- Inside an insulated aluminium door, a cover closes the hatch to the latch. Two of these parts per door hold that cover and back up the thin liner under it.
- Datum: the latch's spindle axis, on the inner face of the door's 2.5 mm aluminium skin.
- The liner's back is 46.7 mm from the skin. The liner is 0.8 mm thick and the cover 2.5 mm.
- The cover's M6 × 12 screws stand at 54 mm toward the latch edge and 34 up, and at 80 mm toward the hinge and 127 down.
- The latch's tongue swings beside them. When shut, its upper edge passes 19 mm below the upper screw's axis.
- The outer skin must not be pierced, as rain beats on it.
- Load: only the tightening of the screw, which is undone whenever the latch is serviced.
- Two doors a set, 60 sets: 240 a year.

With the outside skin not to be pierced, the post has to be welded on, so it must be aluminium too. It is sawn from 20 mm square 6061-T6 bar, tapped, and painted with the door.

- Length: 46.7 mm, exactly from skin to liner. The screw then clamps cover and liner against solid metal, where the 0.8 mm liner alone would be drawn in.
- The sawn end stands flat on the skin, with 80 mm of edge to weld round. That holds it against the screw's torque.
- At 20 mm square it leaves 9 mm to the tongue's upper edge.
- The M6 hole is 20 mm deep. Through cover and liner the screw reaches 8.7 mm into it, about one and a half diameters, enough for a thread in aluminium that is used again and again. The hole ends 26.7 mm short of the skin, so it opens no way for rain.

The model, in CadQuery:

```python
"""Latch post. Two are welded to the door's skin; the cover is screwed to them through the liner.

The origin is the middle of the post's own foot, on the skin's inner face, not the spindle's axis; z points to the liner.
"""

import cadquery as cq

SKIN, LINER_T = 2.5, 0.8
LEAF_T = 50

height = LEAF_T - SKIN - LINER_T

result = (
    cq.Workplane("XY")
    .box(20, 20, height, centered=(True, True, False))
    .faces(">Z")
    .workplane()
    .circle(6 / 2)
    .cutBlind(-20)
)
```
